To release a desk riser, the user's fingers lift this piece under the right edge of the top, and it pulls a lock pin outboard. It turns on a 4 mm pin that runs fore and aft between two tabs, 117 mm apart inside; that axis is the datum. The lock pin, 5.92 mm in diameter, crosses 22 mm below it and 20.5 mm ahead of the rear tab. A washer on the lock pin, 18 mm across, must be pushed at least 6 mm outboard, against up to 50 N; at rest its inboard face is 6.6 mm inboard of the axis, and a fixed plate stands 11 mm inboard. A flat steel roof 23.5 mm above the axis can end the turn. The lock pin's guide, 15 mm wide, hangs from the roof with its inboard face 14.5 mm outboard of the axis. The top's edge is 58 mm outboard, and the hand is centred about 10 mm ahead of the front tab. Yearly need: 20,000, in an office, touched daily.

A broad finger blade, a long hinge and a fork in one piece suit a zinc die casting, powder coated for the hand. It is a shell open downward, with 2.5 mm walls and 1.5 degrees of draft.

The blade is 102 mm long and reaches about 47 mm outboard, short of the top's edge. The fork reaches 22 mm down, so fingers pressing at about 40 mm have a leverage of 1.8, and 50 N at the pin takes 28 N. They press on the blade's lower rim, whose outer edge would be a sharp 71 degrees, so both its edges are rounded by 1 mm. The rounds take up 2.1 mm of the rim's 2.6 mm. They run along the outer wall and round both corners, to 26 mm from the axis; further in, where the fingers don't press, the rim stays square. The die parts at the top of the outer round, and the flash there is trimmed and tumbled off before coating.

The fork is 4 mm thick and straddles the pin in the 4.4 mm between plate and washer. That leaves 0.4 mm of free play at rest at the fork's tip. The draft leans the fork outboard, so at the washer's upper rim, 8 mm higher, only 0.2 mm is left. Powder on both faces would take most of that, so the fork must be masked. A turn of 18 degrees moves the washer 6.7 mm.

The paddle's back slopes at the same 18 degrees, so it lies flat on the roof at full squeeze and needs no separate stop. Short hubs at the ends keep the casting's walls off the tabs. The 4.3 mm hinge bore needs side cores.

CAD program (CadQuery, mm):

```python
"""Right paddle. A shell open downward, about its hinge; its finger straddles the lock pin.

The origin is on the hinge's axis, 36 mm ahead of the rear tab; x points outboard, y to the rear and z up.
"""

import math

import cadquery as cq


def turned(x, y, angle):
    """The point (x, y) turned about the origin by an angle in degrees."""
    c, s = math.cos(math.radians(angle)), math.sin(math.radians(angle))
    return cq.Vector(x * c - y * s, x * s + y * c)


TOP_FRONT_PIVOT = cq.Vector(48, -36)
LOCK_R = 35
LOCK_DIP = 22
LOCK_T = 3
LOCK_FRONT = -84
LOCK_BACK = 39
ROOF_Z = -0.5  # the roof's upper face, just under the top
PIN_AT = TOP_FRONT_PIVOT - turned(LOCK_R, 0, LOCK_DIP)
HINGE_X = 14
HINGE_Z = -27
HINGE_HOLE = 4.3
PADDLE_FRONT, PADDLE_BACK, BLADE_X, PADDLE_REACH, PADDLE_EDGE = -141, -39, 16, 47, 8
KNEE, PADDLE_OUT, PADDLE_DROP, PADDLE_SPAN, SKIRT = 16, 55, 2, 150, 6
PADDLE_WALL, DRAFT, SPINE_R, SPINE_OUT, EAR_R = 2.5, 1.5, 9.5, 10, 6
HUB_D, HUB_L, HUB_FRONT, HUB_BACK = 8.4, 1.3, LOCK_FRONT + LOCK_T + 0.7, LOCK_BACK - LOCK_T - 0.7
FINGER_W, FINGER_T, FORK_W, FINGER_L = 16, 4, 9.4, 22  # about half the blade's reach
SQUEEZE, SPINE_H = 18, ROOF_Z - LOCK_T - HINGE_Z  # at full squeeze the paddle's back lies on the lock plate's roof
FINGER_X = LOCK_T + FINGER_T - HINGE_X
RIM_X, RIM_R = 26, 1  # the blade's lower rim is rounded from here outboard, where the fingers press


def outline(*corners, inset=0):
    """A sketch from its corners, each (u, v) or (u, v, radius), drawn in by the inset."""
    points = [cq.Vector(*corner[:2]) for corner in corners]
    face = cq.Face.makeFromWires(cq.Wire.makePolygon(points, close=True))
    for u, v, radius in (corner for corner in corners if len(corner) == 3):
        at = cq.Vector(u, v)
        face = face.fillet2D(radius, [min(face.Vertices(), key=lambda vertex: (vertex.Center() - at).Length)])
    wire = face.outerWire()
    return cq.Sketch().face(wire.offset2D(-inset)[0] if inset else wire)


def paddle_body(inset=0):
    """The paddle's drafted outside down to the finger's tip, or with an inset its hollow."""
    inner, front, back = FINGER_X - (inset or FINGER_T), HUB_FRONT + HUB_L, HUB_BACK - HUB_L
    heel, ridge, knee = (turned(x, z, -SQUEEZE) for x, z in ((-SPINE_R, -2 * FINGER_L), (-SPINE_R, SPINE_H), (KNEE, SPINE_H)))
    # spine and blade
    plan = outline((inner, front, 5), (BLADE_X, front, 1.5), (BLADE_X, PADDLE_FRONT, 5), (PADDLE_REACH, PADDLE_FRONT, 5),
                   (PADDLE_REACH, PADDLE_BACK, 5), (SPINE_OUT, PADDLE_BACK, 3), (SPINE_OUT, back, 5), (inner, back, 5), inset=inset)
    # its back, which leans away from the fixed plate
    profile = outline((heel.x, heel.y), (PADDLE_OUT, heel.y), (PADDLE_OUT, PADDLE_DROP), (knee.x, knee.y, 50), (ridge.x, ridge.y, SPINE_R),
                      inset=inset)
    body = (
        cq.Workplane("XY", origin=(0, 0, -FINGER_L))
        .placeSketch(plan)
        .extrude(FINGER_L + SPINE_H + 1, taper=DRAFT)
        .intersect(cq.Workplane("XZ").placeSketch(profile).extrude(PADDLE_SPAN, both=True))
    )
    crest = [edge for face in body.faces().vals() if face.normalAt().z > 0.1 for edge in face.Edges()]
    rim = [edge for edge in body.edges().vals() if sum(edge.isSame(other) for other in crest) == 1]
    return body.newObject(rim).fillet(1 if inset else 3)


def under_skirt():
    """All that lies under the paddle's skirt, but for its hinge's ears and its forked finger."""
    tip, root, fork = FINGER_W / 2, FINGER_W / 2 + 1, FORK_W / 2
    below = (
        cq.Workplane("XZ")
        .placeSketch(outline((-KNEE, 0), (SPINE_OUT, 0), (BLADE_X, SKIRT, 3), (PADDLE_OUT, PADDLE_DROP - PADDLE_EDGE),
                             (PADDLE_OUT, -FINGER_L), (-KNEE, -FINGER_L)))
        .extrude(PADDLE_SPAN, both=True)
    )
    ears = cq.Workplane("XZ").circle(EAR_R).extrude(PADDLE_SPAN, both=True)
    finger = (
        cq.Workplane("YZ", origin=(0, PIN_AT.x, -FINGER_L))
        .placeSketch(outline((-tip, 0), (-fork - 0.2, 0), (-fork, 10, 4), (fork, 10, 4), (fork + 0.2, 0), (tip, 0),
                             (root, FINGER_L), (-2 * root, FINGER_L)))
        .extrude(-KNEE)
    )
    return below.cut(ears).cut(finger)


hubs = cq.Workplane("XZ", origin=(0, HUB_BACK, 0)).circle(HUB_D / 2).extrude(HUB_BACK - HUB_FRONT)
hinge_hole = cq.Workplane("XZ").circle(HINGE_HOLE / 2).extrude(PADDLE_SPAN, both=True)

paddle = (
    paddle_body()
    .union(hubs)
    .cut(paddle_body(PADDLE_WALL))
    .cut(under_skirt())
    .cut(hinge_hole)
)

# the blade is parted off while its rim is rounded, inside and out, so that the rounds end short of its root
outboard = cq.Workplane("YZ", origin=(RIM_X, 0, 0)).rect(2 * PADDLE_SPAN, 2 * PADDLE_SPAN).extrude(PADDLE_OUT)
blade = paddle.intersect(outboard).faces("<Z").edges("not(<X)").fillet(RIM_R)
paddle = paddle.cut(outboard).union(blade)

result = paddle
```
